The drum of our feed pushing robot ends 113 mm above the floor. Below that, something flexible must sweep the feed along without scraping the concrete. Six equal pieces make up the circle, 60° each.

Each hangs in a gap 9 mm wide between the drum's shell (inner radius 573.5 mm) and a steel band inside it, which reaches from 50 to 165 mm above the floor. Three round nuts, 13 mm in diameter, cross the gap 140 mm above the floor, at 1.6°, 30° and 58.4° of the piece's 60°. Nothing may stand higher than 175 mm.

A heap pushes inward with up to 600 N while the rim moves at 0.3 m/s. The lower edge will wear, and the farmer should be able to make up for that with the same piece. Floors are uneven. 2,400 a year.

Natural rubber bends over uneven concrete and wears slowly. The piece is cut flat from 10 mm sheet with a steel-rule die and takes its curve from the drum. In the 9 mm gap the sheet is squeezed by 1 mm, which holds it still.

It reaches from 2 to 170 mm above the floor. The steel band backs it down to 48 mm above its hem, so the heap can't fold it inward higher up. Two slits, 6 mm wide and up to the 60 mm level, split the hem into three flaps, and each gives way to a bump by itself. The slits end in a full radius, so that they don't tear on.

The fixing holes are upright slots, 12.5 mm wide, that grip the 13 mm nuts. The nuts start at the slots' lower ends. As the hem wears, the piece can be let down 13 mm. Neighbouring pieces stand 4 mm apart.

The model, in FreeCAD:

```python
"""Skirt."""

import math
import FreeCAD as App
import Part
from FreeCAD import Vector

DRUM_R = 575
PANEL_T = 1.5
LOW_SCREW_Z = 140
LOW_SCREW_IN = 1.6
SKIRTS, SKIRT_T, SKIRT_Z, SKIRT_TOP, SKIRT_GAP, SKIRT_WEAR = 6, 10, 2, 170, 4, 13
SKIRT_SLOT = 12.5
FLAPS, SLIT_W, SLIT_TOP = 3, 6, 60
SKIRT_SPAN = 360 / SKIRTS
PANEL_R = DRUM_R - PANEL_T
SKIRT_R = PANEL_R - SKIRT_T
SKIRT_SCREWS = [LOW_SCREW_IN, SKIRT_SPAN / 2, SKIRT_SPAN - LOW_SCREW_IN]


def radial(angle, r, z):
    """A place on the drum's axis system whose x points outward."""
    turn = App.Placement(Vector(0, 0, 0), App.Rotation(Vector(0, 0, 1), angle))
    return turn * App.Placement(Vector(r, 0, z), App.Rotation())


def end_angle(gap, r):
    return math.degrees(math.asin(gap / 2 / r))


def rolled(r, t, z0, z1, start, end):
    """A strip rolled to the inner radius r, between two angles."""
    profile = Part.Face(Part.makePolygon([
        Vector(r, 0, z0),
        Vector(r, 0, z1),
        Vector(r + t, 0, z1),
        Vector(r + t, 0, z0),
        Vector(r, 0, z0),
    ]))
    profile.rotate(Vector(0, 0, 0), Vector(0, 0, 1), start)
    return profile.revolve(Vector(0, 0, 0), Vector(0, 0, 1), end - start)


def slot(centres, width, depth):
    """An upright slot about the origin, cut along x."""
    h, w = centres / 2, width / 2
    wire = Part.Wire([
        Part.LineSegment(Vector(0, w, -h), Vector(0, w, h)).toShape(),
        Part.Arc(Vector(0, w, h), Vector(0, 0, h + w), Vector(0, -w, h)).toShape(),
        Part.LineSegment(Vector(0, -w, h), Vector(0, -w, -h)).toShape(),
        Part.Arc(Vector(0, -w, -h), Vector(0, 0, -h - w), Vector(0, w, -h)).toShape(),
    ])
    return Part.Face(wire).extrude(Vector(depth, 0, 0))


end = end_angle(SKIRT_GAP, SKIRT_R)
skirt = rolled(SKIRT_R, SKIRT_T, SKIRT_Z, SKIRT_TOP, end, SKIRT_SPAN - end)

cuts = []
for a in SKIRT_SCREWS:
    screw_slot = slot(SKIRT_WEAR, SKIRT_SLOT, SKIRT_T + 2)  # let down as the rubber wears
    screw_slot.Placement = radial(a, SKIRT_R - 1, LOW_SCREW_Z + SKIRT_WEAR / 2)
    cuts.append(screw_slot)
for k in range(1, FLAPS):
    slit = slot(2 * SLIT_TOP - SLIT_W, SLIT_W, SKIRT_T + 2)
    slit.Placement = radial(k * SKIRT_SPAN / FLAPS, SKIRT_R - 1, 0)
    cuts.append(slit)

result = skirt.cut(cuts)
Part.show(result)
```
